Under the wrist of a welding robot, a crossed roller bearing carries the turning tool flange. This part holds the bearing's outer ring in the wrist and carries a seal below it.

Datum: the wrist's flat underside, on the bearing's axis. That face reaches 61 mm left and right, 52 mm to one side and 58.5 mm to the other. It has M4 threads at ±49 and ±39 mm, and an O-ring on a 92 mm circle. The bearing is 86 mm outside and stands 0.15 mm proud; its outer ring begins at 78.3 mm. The seal is 75 × 83 × 5. The flange's rim, 98 mm across, turns 7 mm below the datum.

The joint bears up to 51 N m of tilting. A 4 mm gauge pin, coming up through the flange 45.5 mm from the axis toward the 52 mm side, must find a hole here to mark zero. Spatter and dust. 300 a year.

There are only 7 mm between the wrist and the turning rim, and this part has to fit a 5 mm seal into them. I make it 6 mm thick. With the bearing 0.15 mm proud, that leaves 0.85 mm to the rim. Rolled plate varies too much for such a gap, so it is milled from stainless 304 and faced on both sides. Stainless also needs no coat so close to the arc.

The seal's seat is 83 mm, bored 5 mm deep from below. The last 1 mm is left as a lip with an 81 mm bore. It stops the seal, and together with the full plate round it presses on the bearing's outer ring only.

The outline is 118 × 108 mm, just inside the wrist's face, so it covers the O-ring. Four countersunk M4 screws hold it and leave the underside flat. The gauge pin's hole is reamed 3.5 mm deep and stays blind, so the face toward the O-ring is whole.

CAD program (build123d, mm):

```python
"""Bearing retainer. Clamps the outer ring of the flange's bearing, and carries the seal below it.

The origin is the wrist's centre, on the bearing's axis and 85 above the wrist's underside; z points up, and -y toward the 52 mm side.
"""

import math
from functools import cache
from typing import NamedTuple
from build123d import *

X, Y, Z = Vector(1, 0, 0), Vector(0, 1, 0), Vector(0, 0, 1)
STOCK = 3  # on cast faces that are machined
LEAD_IN = 0.5
PITCH = {3: 0.5, 4: 0.7, 5: 0.8, 6: 1, 8: 1.25, 10: 1.5, 12: 1.75, 16: 2}
CLEAR = {3: 3.4, 4: 4.5, 5: 5.5, 6: 6.6, 8: 9, 10: 11, 12: 13.5, 16: 17}
SUNK_HEAD = {3: (6.72, 2), 4: (8.96, 2.5), 6: (13.44, 4)}  # ISO 10642: head, key
DOWEL = {3: 8, 4: 10, 5: 12, 6: 12, 8: 20, 10: 24, 12: 24}  # ISO 2338: length
ZERO_PIN = dict(waist=8, shoulder=8, elbow=5, roll=6, bend=5, twist=4)


class Holes(NamedTuple):
    """A pattern of like holes. kind: drill, tap, ream, seat (flat-bottomed, with a lead-in) or recess (without one)."""
    spots: list
    out: Vector
    d: float
    depth: float
    kind: str = "drill"
    through: bool = False
    counterbore: tuple = ()
    countersink: float = 0
    fine: float = 0
    lead: float = LEAD_IN
    point: float = 140

    @property
    def pitch(self):
        return self.fine or PITCH[self.d]

    @property
    def core(self):
        return round(self.d - (self.pitch - 0.01 if self.kind == "tap" else 0.2), 1)

    @property
    def drilled(self):
        return self.depth + (2.5 * self.pitch if self.kind == "tap" else 1)


def tapped(spots, out, m, depth, through=False, fine=0):
    return Holes(spots, out, m, depth, "tap", through, fine=fine)


def clearance(spots, out, m, depth, **head):
    return Holes(spots, out, CLEAR[m], depth, through=True, **head)


def reamed(spots, out, d, depth, through=False):
    return Holes(spots, out, d, depth, "ream", through)


def seat(spot, out, d, depth, through=False, lead=LEAD_IN):
    """A bore of H7."""
    return Holes([Vector(spot)], out, d, depth, "seat", through, lead=lead)


def recess(spot, out, d, depth):
    return Holes([Vector(spot)], out, d, depth, "recess")


def frame(at, out, across=None):
    """A plane whose z is out; its x is the product's x, or y where out runs along x."""
    return Plane(Vector(at), across or (Y if abs(out.X) > 0.9 else X), out)


def side(y, at=(0, 0, 0)):
    """The plane across y on which outlines are drawn as (x, z)."""
    return Plane(Vector(at) + Y * y, X, -Y)


def polar(r, angle):
    return r * math.cos(math.radians(angle)), r * math.sin(math.radians(angle))


def bolt_circle(plane, pcd, angles):
    return [plane.from_local_coords(polar(pcd / 2, a)) for a in angles]


def evenly(n, start=0):
    return [start + 360 * k / n for k in range(n)]


def moved(spots, by):
    return [p + by for p in spots]


def heading(angle):
    """The direction at that angle above +x, seen from the side."""
    return Vector(polar(1, angle)[0], 0, polar(1, angle)[1])


class Dowel(NamedTuple):
    """Half of it is pressed into one piece; the rest stands out, and clocks the next piece by a reamed hole."""
    at: Vector
    out: Vector
    d: float

    def tight(self, through=0):
        return reamed([self.at], self.out, self.d - 0.02, through or DOWEL[self.d] / 2, bool(through))

    def slip(self, through=0):
        return reamed([self.at], -self.out, self.d + 0.02, through or DOWEL[self.d] / 2, bool(through))

    @property
    def place(self):
        """Its x points away from the pilot's axis, which runs through the origin."""
        return frame(self.at - self.out * (DOWEL[self.d] / 2), self.out, self.at - self.out * self.at.dot(self.out)).location


def between(plane, bolts):
    """On a bolt circle, halfway from the last screw to the first."""
    pcd, angles = bolts[:2]
    return plane.from_local_coords(polar(pcd / 2, (angles[-1] + angles[0]) / 2 + 180))


class Reducer(NamedTuple):
    """The flange seats on z = 0, the pilot lies below it and the output face above."""
    flange: tuple  # diameter, thickness
    pilot: tuple  # diameter, length
    nose: tuple  # the case above the flange: diameter, height above the seat
    output: tuple  # diameter, height above the seat
    case_bolts: tuple  # circle, angles, thread, depth of the counterbore
    output_bolts: tuple  # circle, angles, thread, depth
    shaft: tuple  # input: diameter, bore, lower end, upper end
    dowels: tuple  # in the case, in the output
    torque: tuple  # N m: rated, and to start and stop
    outlet: tuple = ()  # radius and angle of the port in the output by which old grease leaves
    closed: bool = False  # the case covers the output's back, so that no anvil reaches it: its dowel is pressed into the link instead


def output_dowel(g, joint):
    return Dowel(between(joint, g.output_bolts), joint.z_dir * (-1 if g.closed else 1), g.dowels[1])


BEND_REDUCER = Reducer((86, 6), (0, 0), (64, 22), (54, 26), (75, evenly(12, 15), 3, 3.2), (42, evenly(8), 5, 11), (14, 0, 1.5, 16), (3, 4), (24, 51), closed=True)
BELT_PITCH = 3
BELT_BACK = 0.8


class Belt(NamedTuple):
    """The driven pulley turns at the origin, the driver on +x; an idler presses on the back of the run at -y."""
    teeth: int
    driven: int
    driver: int
    width: float
    idler: tuple = ()  # diameter, x, y

    def legs(self, centres):
        """Clockwise from the driven pulley: each wheel's centre and pitch radius, the angle at which the belt leaves it, and the run and the wrap that follow."""
        wheels = [(Vector(x, 0), n * BELT_PITCH / (2 * math.pi)) for x, n in ((0, self.driven), (centres, self.driver))]
        wheels += [(Vector(self.idler[1:]), -self.idler[0] / 2 - BELT_BACK)] if self.idler else []
        pairs = [(b - a, ra - rb, rb) for (a, ra), (b, rb) in zip(wheels, wheels[1:] + wheels[:1])]
        angles = [math.atan2(way.Y, way.X) + math.acos(step / way.length) for way, step, _ in pairs]
        return [(*wheel, t, math.sqrt(way.length ** 2 - step ** 2), abs(r) * (math.copysign(1, r) * (t - following) % math.tau))
                for wheel, (way, step, r), t, following in zip(wheels, pairs, angles, angles[1:] + angles[:1])]

    @property
    @cache
    def centres(self):
        c = (2 * self.teeth - self.driven - self.driver) * BELT_PITCH / 4
        for _ in range(20):
            c += (self.teeth * BELT_PITCH - sum(run + wrap for *_, run, wrap in self.legs(c))) / 2
        return c


WRIST_BELT = Belt(75, 26, 40, 6, (16, 31, -21.5))
EAR_BEARING = (17, 26, 5)
TIGHT = 0.01
BEND_ZERO = heading(120) * 42
ACCESS = 6.5  # the plugged holes; those in the wrist let a straight driver reach its screws
WRIST_NEAR = -52
WRIST_FAR = 58.5
WRIST_GAP = 28
WRIST_BOTTOM = -85
HYPOID_OFFSET = 24
PINION_AT = Vector(HYPOID_OFFSET, 0, -math.sqrt(WRIST_BELT.centres ** 2 - HYPOID_OFFSET ** 2))
WRIST_BELT_Y = 54
WRIST_BELT_PLANE = frame(Y * WRIST_BELT_Y, Y, PINION_AT.normalized())
IDLER_THROW = 2.5  # a turn of the idler's stud takes up 0.9 of belt
IDLER_AT = WRIST_BELT_PLANE.from_local_coords(WRIST_BELT.idler[1:])
IDLER_STUD = IDLER_AT + WRIST_BELT_PLANE.x_dir * IDLER_THROW
TWIST_BEARING, TWIST_SEAL, FLANGE_SEAL = (70, 86, 8), (50, 62, 6), (75, 83, 5)  # a lip seal closes the gear room at each end
TWIST_NIP, PINION_NIP = 0.15, 0.1  # the bearings stand proud of their seats, so that the retainers clamp them
PINION_BEARING = (10, 26, 12)  # 3000
SHIM = 0.5
RING_GEAR = (72, 11, 77, 3.5)
HYPOID_PINION = (15, 19, 34.8)  # diameter, tip, its bearing's face
WRIST_BELT_FLOOR = HYPOID_PINION[2] + PINION_BEARING[2] - PINION_NIP
PINION_BOLTS = (33, evenly(3))
EAR_LIP, EAR_WAY = (23, 45), 28  # the lip behind the far ear's bearing: bore, y; the near ear's way to it
TAPER_PLUG, TAPER_SUNK = (8, 1, 8), 4  # thread, pitch, length
RETAINER = [(-59, -51, 10), (59, -51, 10), (59, 57, 10), (-59, 57, 10)]
RETAINER_T, RETAINER_BORE = 6, 81  # faced on both sides; it runs 0.85 clear of the flange's rim
LID_SCREWS, HATCH_SCREWS = ([Vector(x, WRIST_FAR, z) for x, z in spots] for spots in (((-22, 22), (24, 21), (-29, -19)), ((-14, -60), (-3, -77), (47, -76))))
BELT_GAUGE, GAUGE_SEAT = Vector(-53, WRIST_BELT_Y - 1.5, -32), (9, 5)  # its spot face: diameter, depth
GEAR_FLOOR, TWIST_ZERO = WRIST_BOTTOM + TWIST_BEARING[2] - TWIST_NIP, -Y * 45.5
GREASE_WAYS = dict(fill=(Vector(57, 0, -58), X, 27), vent=(Vector(-28, WRIST_FAR, -62), Y, 36))  # mouth, way out, length
WRIST_HOLES = dict(
    bearing=seat(Z * WRIST_BOTTOM, -Z, TWIST_BEARING[1], TWIST_BEARING[2] - TWIST_NIP),
    gear_foot=recess(Z * GEAR_FLOOR, -Z, RING_GEAR[2] + 3, RING_GEAR[3] + 1.5),
    gear_room=recess(Z * GEAR_FLOOR, -Z, RING_GEAR[0] + 2, 27 + TWIST_NIP),
    seal=seat(-Z * 50, -Z, *TWIST_SEAL[1:]),
    neck=recess(-Z * 44, -Z, TWIST_SEAL[0] + 2, 5),
    retainer=tapped([Vector(i * 49, j * 39, WRIST_BOTTOM) for i in (-1, 1) for j in (-1, 1)], -Z, 4, 9),
    bend_pilot=seat(Y * WRIST_NEAR, -Y, BEND_REDUCER.output[0], 3),
    bend=clearance(bolt_circle(side(WRIST_NEAR + 3), *BEND_REDUCER.output_bolts[:2]), -Y, 5, -WRIST_GAP - WRIST_NEAR - 3),
    bend_dowel=output_dowel(BEND_REDUCER, frame(Y * (WRIST_NEAR + 3), Y)).tight(),
    ear_way=Holes([Y * (WRIST_NEAR + 3)], -Y, EAR_WAY, -WRIST_GAP - WRIST_NEAR - 3, "recess", True),
    cross=seat(Y * WRIST_GAP, -Y, EAR_BEARING[1] - TIGHT, EAR_LIP[1] - WRIST_GAP, lead=0.3),  # the reducer alone locates the wrist along its axis
    lip=Holes([Y * WRIST_BELT_FLOOR], Y, EAR_LIP[0], WRIST_BELT_FLOOR - EAR_LIP[1], through=True),
    access=Holes(bolt_circle(side(WRIST_BELT_FLOOR), *BEND_REDUCER.output_bolts[:2]), Y, ACCESS, WRIST_BELT_FLOOR - WRIST_GAP, through=True),
    idler=Holes([IDLER_STUD - Y * (WRIST_BELT_Y - WRIST_BELT_FLOOR)], Y, 6.1, WRIST_BELT_FLOOR - WRIST_GAP, through=True),
    pinion=seat(PINION_AT + Y * WRIST_BELT_FLOOR, Y, PINION_BEARING[1] - TIGHT, WRIST_BELT_FLOOR - HYPOID_PINION[2] + SHIM),
    pinion_way=recess(PINION_AT + Y * (HYPOID_PINION[2] - SHIM), Y, HYPOID_PINION[0] + 1, 17),
    pinion_screws=tapped(bolt_circle(side(WRIST_BELT_FLOOR, PINION_AT), *PINION_BOLTS), Y, 3, 6.5),
    zero=reamed([BEND_ZERO + Y * WRIST_FAR], Y, ZERO_PIN["bend"], 8),
    **{name: tapped([mouth], out, TAPER_PLUG[0], TAPER_PLUG[2] + TAPER_SUNK + 2, fine=TAPER_PLUG[1]) for name, (mouth, out, _) in GREASE_WAYS.items()},
    **{f"{name}_way": Holes([mouth], out, 5, length, through=True) for name, (mouth, out, length) in GREASE_WAYS.items()},
    gauge=Holes([BELT_GAUGE], -X, 6, 15, "tap", counterbore=GAUGE_SEAT),
    gauge_way=Holes([BELT_GAUGE], -X, 4.5, 42, through=True),
    lid=tapped(LID_SCREWS + HATCH_SCREWS, Y, 3, 7))


def corner_arcs(corners, inset=0.0, least=0.5):
    """Each corner (u, v, radius) of an outline that is set in by inset: where its arc starts, passes and ends."""
    points = [Vector(u, v) for u, v, _ in corners]
    turning = math.copysign(1, sum(a.cross(b).Z for a, b in zip(points, points[1:] + points[:1])))
    arcs = []
    for before, at, after, (*_, r) in zip(points[-1:] + points, points, points[1:] + points[:1], corners):
        a, b = (at - before).normalized(), (after - at).normalized()
        bend = math.atan2(a.cross(b).Z, a.dot(b))
        at = at + Z.cross(a + b) * (turning * inset / (1 + a.dot(b)))
        r = max(r - inset * turning * math.copysign(1, bend), least) if r else 0
        reach = r * math.tan(abs(bend) / 2)
        arcs.append((at - a * reach, at + (b - a).normalized() * (r / math.cos(bend / 2) - r), at + b * reach))
    return arcs


def rim(corners, inset=0.0):
    arcs, edges = corner_arcs(corners, inset), []
    for (start, middle, end), following in zip(arcs, arcs[1:] + arcs[:1]):
        if (end - start).length > 1e-6:
            edges.append(Edge.make_three_point_arc(start, middle, end))
        if (following[0] - end).length > 1e-6:
            edges.append(Edge.make_line(end, following[0]))
    return Wire(edges)


def outline(corners, plane=Plane.XY, inset=0.0):
    """The sketch of an outline of straights and arcs."""
    face = Face(rim(corners, inset))
    return plane * (face if face.normal_at().Z > 0 else -face)


def turned(profile, plane=Plane.XY):
    """(radius, height) revolved about the plane's z."""
    return plane * Solid.revolve(Face(Wire.make_polygon([(r, 0, z) for r, z in profile])), 360, Axis.Z)


def hole_profile(h):
    r = h.d / 2
    if h.kind == "seat":
        mouth = [(r + h.lead, 0), (r, -h.lead)]
    elif h.counterbore:
        mouth = [(h.counterbore[0] / 2, STOCK), (h.counterbore[0] / 2, -h.counterbore[1]), (r, -h.counterbore[1])]
    elif h.countersink:
        mouth = [(h.countersink / 2, 0), (r, r - h.countersink / 2)]
    else:
        mouth = [(r, STOCK * (h.kind == "tap" and h.through))]
    point = math.tan(math.radians(90 - h.point / 2))
    if h.through:
        bottom = [(r, -h.depth - 2), (0, -h.depth - 2)]
    elif h.kind == "tap":
        bottom = [(r, -h.depth), (h.core / 2, -h.depth), (h.core / 2, -h.drilled), (0, -h.drilled - point * h.core / 2)]
    elif h.kind == "ream":
        bottom = [(r, 0.5 - h.drilled), (h.core / 2, 0.5 - h.drilled), (h.core / 2, -h.drilled), (0, -h.drilled - point * h.core / 2)]
    elif h.kind in ("seat", "recess"):
        bottom = [(r, -h.depth), (0, -h.depth)]
    else:
        bottom = [(r, -h.drilled), (0, -h.drilled - point * r)]
    return [(0, mouth[0][1]), *mouth, *bottom]


def drill(*patterns):
    """Cuts hole patterns into the part that is being built."""
    for h in patterns:
        with Locations(*[frame(p, h.out).location for p in h.spots]):
            add(turned(hole_profile(h)), mode=Mode.SUBTRACT)


def skim(corners, plane, height=12):
    """Mills the stock off a face."""
    extrude(outline(corners, plane), height, mode=Mode.SUBTRACT)


def sheet(corners, plane, thickness, *patterns, openings=()):
    with BuildPart() as plate:
        extrude(outline(corners, plane), thickness)
        for opening in openings:
            skim(opening, plane, thickness)
        drill(*patterns)
    return plate.part


RETAINER_FACE = WRIST_BOTTOM - TWIST_NIP - RETAINER_T
RETAINER_HOLES = dict(
    screws=clearance(moved(WRIST_HOLES["retainer"].spots, Z * (RETAINER_FACE - WRIST_BOTTOM)), -Z, 4, RETAINER_T, countersink=SUNK_HEAD[4][0]),
    zero=reamed([TWIST_ZERO + Z * RETAINER_FACE], -Z, ZERO_PIN["twist"], 3),
    seal=seat(Z * RETAINER_FACE, -Z, *FLANGE_SEAL[1:], lead=0.3),
    bore=Holes([Z * RETAINER_FACE], -Z, RETAINER_BORE, RETAINER_T, through=True))

result = sheet(RETAINER, frame(Z * RETAINER_FACE, Z), RETAINER_T, *RETAINER_HOLES.values())
```
